The oil seals in our track rollers need something better to run on than the fixed shaft. The shaft's seat is 30.04 mm in diameter. Start from the face that touches the roller's bronze bearing and takes up to 4.2 kN of side load. From there outward, a 52 x 72 x 14 mm seal, which turns with the roller, lies from 0.7 to 14.7 mm, with its first lip at 3.2 mm. The roller's end face is also at 14.7 mm, and a fixed mounting collar begins at 18.7 mm. Grit and stones reach the gap between roller and collar. No oil may pass along the shaft. 1,600 a year.

Grit under the lips would groove soft steel, so the ring is turned from C45, hardened and ground. It is pressed on the shaft with a 30 mm bore, 0.04 mm under the seat, and that closes the way for oil underneath.

The running track is 52 mm in diameter. It starts with a 3 mm long taper from 49 mm, which lifts the lips when the ring is pushed in; the first lip rests just beyond it. The flat start face serves as the thrust face for the bearing.

The ring fills the whole 18.7 mm to the collar, so the collar holds it in place. Its last 3 mm is a flange 78 mm across. That covers the 72 mm seal and leaves 1 mm to the turning roller, so stones cannot strike the lips.

The part in CadQuery (millimetres):

```python
"""Seal ring. Hard and ground, and pressed on the shaft: the seal runs on it, the bush thrusts on it, and its flange shields the seal from stones"""

import cadquery as cq

LEAD_IN = 1
ROLLER_HALF = 80
ROLLER_SEAT_D = 30
ROLLER_BUSH_W = 62
BUSH_FLANGE = 3
END_FLOAT = 0.3
COLLAR_THICK = 32
COLLAR_W = 100
SEAL_RING_D, SEAL_LEAD_IN, MUD_FLANGE_D, MUD_GAP = 52, (1.5, 3), 78, 1
ROLLER_THRUST_W = ROLLER_BUSH_W + BUSH_FLANGE + END_FLOAT


def half_section(points):
    """A closed outline of (radius, z), to be revolved about Z."""
    return cq.Workplane("XZ").polyline(points).close()


def ring_inside(seat_d, length):
    return [(seat_d / 2 + LEAD_IN / 2, 0), (seat_d / 2, LEAD_IN / 2), (seat_d / 2, length)]


def seal_track(d, length):
    """From the thrust face outward, with a lead-in that lifts the seal's lips."""
    return [(d / 2 - SEAL_LEAD_IN[0], 0), (d / 2, SEAL_LEAD_IN[1]), (d / 2, length)]


SEAL_RING_LENGTH, SEAL_TRACK = COLLAR_W - COLLAR_THICK / 2 - ROLLER_THRUST_W, ROLLER_HALF + MUD_GAP - ROLLER_THRUST_W
SEAL_RING_OUTLINE = [*seal_track(SEAL_RING_D, SEAL_TRACK - LEAD_IN), (SEAL_RING_D / 2 + LEAD_IN, SEAL_TRACK), (MUD_FLANGE_D / 2, SEAL_TRACK), (MUD_FLANGE_D / 2, SEAL_RING_LENGTH)]
points = SEAL_RING_OUTLINE + ring_inside(ROLLER_SEAT_D, SEAL_RING_LENGTH)[::-1]

result = half_section(points).revolve(360, (0, 0, 0), (0, 1, 0))
```
